The electronics of a robotic mower sit in a moulded plastic tub under a screwed cover. This part closes the joint between them.

- Keeps out rain and hose jets (IP56), outdoors, for years.
- Lies in a groove in the tub's rim, 4.4 mm wide. With the cover down on its hard stops, groove floor and cover are flat and 3.0 mm apart.
- The groove's centreline runs 0.6 mm outside a closed outline, symmetrical about the x axis. Corners of one half, as x, y, radius: (-94, 105, 14), (-66, 134, 14), (175, 134, 30), (250, 88, 30), (284, 50, 20).
- The screws stand up to 133 mm apart, and the plastic flanges between them bend easily.
- The cover is opened for service and closed again on the same part.
- 30,000 a year.

The flanges are soft between distant screws, so the seal has to close with little force and still spring back after years under load. Silicone does both, and it stands weather. I mould it as a closed ring in the groove's own shape: there is no joint to leak, and it lies in the corners without being stretched.

The section is 2.8 mm wide and 3.8 high. Closed to 3.0, it is squeezed by 0.8 mm, or 21%. Rubber keeps its volume, so it needs somewhere to go. The section's 9.8 mm² fill 74% of the groove's 13.2, and squeezed flat it is about 3.3 mm wide in 4.4. The cover therefore reaches its stops before the groove is full.

All long edges have a radius of 1 mm, which leaves a narrow crest to start the squeeze. The mould parts half way up the sides, so its flash stays off both sealing faces.

CAD program (build123d, mm):

```python
"""Cover seal."""

import math
from functools import cache
from build123d import *

TUB_PLAN = [(-94, 105, 14), (-66, 134, 14), (175, 134, 30), (250, 88, 30), (284, 50, 20)]
SEAL_AT = 0.6
SEAL_W = 2.8
SEAL_H = 3.8


def outline(points, grow=0.0):
    """A closed face through (u, v) or (u, v, corner radius), larger all round by grow."""
    corners = [Vector(p[0], p[1]) for p in points]
    hand = math.copysign(1, sum(a.cross(b).Z for a, b in zip(corners, corners[1:] + corners[:1])))
    runs = []
    for k, corner in enumerate(corners):
        come, go = (corner - corners[k - 1]).normalized(), (corners[(k + 1) % len(corners)] - corner).normalized()
        turn = math.atan2(come.cross(go).Z, come.dot(go))
        out = (come + go).normalized().cross(Vector(0, 0, hand))
        corner += out * (grow / math.cos(turn / 2))
        radius = max(points[k][2] + grow * math.copysign(1, turn * hand), 0.3) if len(points[k]) > 2 else 0
        reach = radius * math.tan(abs(turn) / 2)
        crest = corner + (go - come).normalized() * (radius / math.cos(turn / 2) - radius) if reach > 1e-3 else None
        runs.append((corner - come * reach, crest, corner + go * reach) if crest is not None else (corner, None, corner))
    edges = []
    for (start, crest, end), following in zip(runs, runs[1:] + runs[:1]):
        edges += [Edge.make_three_point_arc(start, crest, end)] if crest is not None else []
        edges.append(Edge.make_line(end, following[0]))
    return Face(Wire(edges if hand > 0 else [e.reversed() for e in edges[::-1]]))


def both(half):
    """A half outline and its mirror image about v = 0."""
    return [*half, *((p[0], -p[1], *p[2:]) for p in half[::-1])]


@cache
def make_cover_seal():
    with BuildPart() as seal:
        with BuildSketch():
            add(outline(both(TUB_PLAN), SEAL_AT + SEAL_W / 2))
            add(outline(both(TUB_PLAN), SEAL_AT - SEAL_W / 2), mode=Mode.SUBTRACT)
        extrude(amount=SEAL_H)
        fillet(seal.edges().filter_by(Axis.Z, reverse=True), 1)
    return seal.part


result = make_cover_seal()
```
